- Lets an exoskeleton's leg turn 8 degrees each way about an upright axis, and carries the leg's side arm.
- Datum: where the upright axis crosses the axis of the drive housing.
- Housing: flats at 58 mm above and below, each with an 8 mm pin reaching 69 mm and, 16 mm outward of it, a 6.1 mm hole, 5 mm deep, for the tip of a lock screw. Its barrel reaches 49.5 mm outward. Two stop dogs, 6 mm high and about 4 mm thick, lie 18 mm above and below the datum and reach 59 mm outward.
- A centring spring, 12 mm in diameter and 20 mm long, lies fore-aft at 59 mm outward. Housing prongs 5 mm wide press on its ends and reach 65 mm.
- Side arm: flat seat 112 mm outward; M8 at heights 22 and 42 mm; M5 at heights 1 and 63 mm, 6.5 mm to front and rear.
- An electronics box lies 72.5 mm above the datum.
- Plastic covers lie on the front and rear faces. Three M4 screws hold each: 39 mm outward and 60 mm above the datum, 80 mm outward and 7 mm above, 46 mm outward and 43 mm below.
- Loads: 102 N m about the fore-aft axis; 320 N m about the sideways axis; 1.2 kN upright.
- The rotation must be lockable. Four a year.

Only 14.5 mm separates the housing's flat from the box above, so the fork's arms are about 11 mm deep. Steel 42CrMo4 is nearly three times as stiff as aluminium in that depth. The yoke is milled from a block 28 mm wide, tumbled and blackened.

The inside faces are 118.3 mm apart: the housing's 116, two 1 mm bush flanges and 0.3 mm of end play. The 10 mm bush holes are reamed in a jig. With bush centres 127 mm apart, 320 N m puts 2.5 kN on each. An upright 1.2 kN bends one arm with about 61 MPa at its root.

Screws alone would not hold the side arm safely on its seat at 320 N m. The M8 screws lie 10 mm from its middle and the M5 screws 32 mm; at a friction of 0.15 they hold about 185 N m in class 8.8 and 310 N m in class 12.9, so the arm could slip in its clearance holes and work loose. The seat therefore has two hardened 6 x 20 mm dowels at heights 10 and 54 mm, midway between front and rear, 10 mm deep in yoke and arm. At 44 mm apart, each can take the whole torque's 7.3 kN, which shears it with about 257 MPa. They are pressed into 5.98 mm holes in the yoke, and the arm slides off them. The side arm's designer is asked for two 6.03 mm holes at the same places, 10.6 mm deep; without them the arm can't come down on its seat.

Two pockets, 20 mm long, catch the dogs at the end of the range, and a third between them holds the spring. A threaded hole 16 mm from the pivot takes the lock screw; another takes the screw of a washer that keeps the lower pin in. A window in the upper half and a blind oval pocket in the underside save weight.

The model, in build123d:

```python
"""Hip yoke."""

from functools import cache
from build123d import *

BUSH_D = 10
BUSH_FLANGE = 1
END_PLAY = 0.3  # of a bushed hinge in its fork, more than the widths of fork, eye and both flanges scatter
TRUNNION_R = 58
LOCK_OUT = 16
GUARD_X, GUARD_Z = 6.5, 7  # a screwed washer under the yoke laps over the lower dowel
DOG_AT = 18
DOG_W = 6
DOG_R = 59
DOG_ROOM = 20
YOKE_FACE = 53
DOG_POCKET = (DOG_W + 6.4, DOG_R + 0.6)  # width and floor
CENTRING_R = 59
CENTRING_D = 12
CENTRING_L = 20
PRONG_W = 5
YOKE_T = 28
YOKE_TOP = 70
YOKE_END = 112
YOKE_COVER_HOLES = [(39, 60), (80, 7), (46, -43)]
YOKE_OVAL = (40, 16, 5)  # length, width and depth of the pocket in the sloping underside, which is blind
ARM_H = 76
ARM_Y = YOKE_TOP - ARM_H / 2
CORNER_M8, CORNER_M5 = [(0, -10), (0, 10)], [(x, y) for x in (-6.5, 6.5) for y in (-31, 31)]
CORNER_DOWELS, CORNER_DOWEL_BORE, CORNER_DOWEL_DEPTH = [(0, -22), (0, 22)], 5.98, 10.6  # 6 x 20 dowels take the side arm's torque; they are tight in the yoke, and the arm slides off them
PITCH = {2: 0.4, 2.5: 0.45, 3: 0.5, 4: 0.7, 5: 0.8, 6: 1, 8: 1.25}
UP = (0, 1, 0)
DOWN = (0, -1, 0)
FRONT = (1, 0, 0)
REAR = (-1, 0, 0)
OUT = (0, 0, 1)


def at(x, y, z, facing=OUT):
    """A place on a face; holes go in and screws point against `facing`."""
    return Plane((x, y, z), z_dir=facing).location


def outline(points, mode=Mode.ADD):
    """A polygon in the open sketch, whichever way its corners are listed."""
    turn = sum(a[0] * b[1] - a[1] * b[0] for a, b in zip(points, [*points[1:], points[0]]))
    return Polygon(*(points if turn > 0 else points[::-1]), align=None, mode=mode)


def corners(sketch, inside):
    """The inside or the outside corners of a sketch."""
    found = []
    for face in sketch.sketch_local.faces():
        for vertex in face.vertices():
            point = vertex.center()
            ways = [e % 0 if (e @ 0 - point).length < 1e-4 else -(e % 1) for e in face.edges() if min((e @ 0 - point).length, (e @ 1 - point).length) < 1e-4]
            if len(ways) == 2 and (ways[0] + ways[1]).length > 0.05 and face.is_inside(point + (ways[0] + ways[1]).normalized() * 0.2) != inside:
                found.append(vertex)
    return found


def broken(profile):
    """A lathe profile of (r, z); a third number chamfers that corner."""
    points = []
    for k, corner in enumerate(profile):
        here = Vector(*corner[:2])
        beside = [Vector(*profile[i % len(profile)][:2]) for i in (k - 1, k + 1)]
        points += [here + (other - here).normalized() * corner[2] for other in beside] if len(corner) > 2 else [here]
    return [(p.X, p.Y) for p in points]


def turned(profile, mode=Mode.ADD):
    """Revolves a lathe profile about z in the open part."""
    with BuildSketch(Plane.XZ) as section:
        outline(broken(profile))
    return revolve(section.sketch, Axis.Z, mode=mode)


@cache
def lathe_part(*profile):
    with BuildPart() as piece:
        turned(profile)
    return piece.part


def holes(places, d, depth):
    with Locations(*places):
        add(lathe_part((0, 0), (d / 2, 0), (d / 2, -depth), (0, -depth)), mode=Mode.SUBTRACT)


def tapped(places, d, depth):
    """Blind threads, with the tap drill's run-out and point."""
    core, drilled = (d - PITCH[d]) / 2, depth + 2 * PITCH[d]
    with Locations(*places):
        add(lathe_part((0, 0), (d / 2, 0), (d / 2, -depth), (core, -depth), (core, -drilled), (0, -drilled - core * 0.36)), mode=Mode.SUBTRACT)


SIDE_VIEW = Plane((0, 0, 0), x_dir=OUT, z_dir=REAR)  # sketches of (z, y)
YOKE_INSIDE = TRUNNION_R + BUSH_FLANGE + END_PLAY / 2
YOKE_OUTSIDE = [(-10, YOKE_TOP), (YOKE_END, YOKE_TOP), (YOKE_END, YOKE_TOP - ARM_H), (92, YOKE_TOP - ARM_H), (32, -YOKE_TOP), (-10, -YOKE_TOP)]
YOKE_SLOPE = [Vector(0, y, z) for z, y in YOKE_OUTSIDE[3:5]]
YOKE_UNDERSIDE = Plane(sum(YOKE_SLOPE, Vector()) / 2, x_dir=FRONT, z_dir=Vector(FRONT).cross(YOKE_SLOPE[0] - YOKE_SLOPE[1]))


@cache
def make_hip_yoke():
    with BuildPart() as yoke:
        with BuildSketch(SIDE_VIEW) as side:
            outline([*YOKE_OUTSIDE, (-10, -YOKE_INSIDE), (28, -YOKE_INSIDE), (YOKE_FACE, -24), (YOKE_FACE, 24), (28, YOKE_INSIDE), (-10, YOKE_INSIDE)])
            outline([(53, 61), (86, 61), (86, 20), (66, 20), (62, 36)], Mode.SUBTRACT)
            fillet(corners(side, inside=True), 5.5)
            outline([(YOKE_FACE - 1, -8.2), (YOKE_FACE + 7.2, 0), (YOKE_FACE - 1, 8.2)], Mode.SUBTRACT)
            with Locations((CENTRING_R + 1, 0)):
                SlotOverall(22, PRONG_W + 2, mode=Mode.SUBTRACT)
        extrude(amount=YOKE_T / 2, both=True)
        with BuildSketch(Plane.XY.offset(CENTRING_R + CENTRING_D / 2 + 0.3)):
            RectangleRounded(CENTRING_L, 19, 3.2)
        extrude(amount=-20, mode=Mode.SUBTRACT)
        with BuildSketch(Plane.XY.offset(DOG_POCKET[1])):
            with Locations((0, -DOG_AT), (0, DOG_AT)):
                RectangleRounded(DOG_ROOM, DOG_POCKET[0], 3.2)
        extrude(amount=-15, mode=Mode.SUBTRACT)
        with BuildSketch(YOKE_UNDERSIDE):
            SlotOverall(*YOKE_OVAL[:2], rotation=90)
        extrude(amount=-YOKE_OVAL[2], mode=Mode.SUBTRACT)
        holes([at(0, YOKE_TOP, 0, UP)], BUSH_D, 2 * YOKE_TOP)
        holes([at(0, -YOKE_TOP, LOCK_OUT, DOWN)], 6, 12)
        holes([at(GUARD_X, -YOKE_TOP, GUARD_Z, DOWN)], 5, 12)
        tapped([at(x, ARM_Y + y, YOKE_END) for x, y in CORNER_M8], 8, 15)
        tapped([at(x, ARM_Y + y, YOKE_END) for x, y in CORNER_M5], 5, 9)
        holes([at(x, ARM_Y + y, YOKE_END) for x, y in CORNER_DOWELS], CORNER_DOWEL_BORE, CORNER_DOWEL_DEPTH)
        tapped([at(way * YOKE_T / 2, y, z, (way, 0, 0)) for z, y in YOKE_COVER_HOLES for way in (1, -1)], 4, 7.5)
    return yoke.part


result = make_hip_yoke()
```
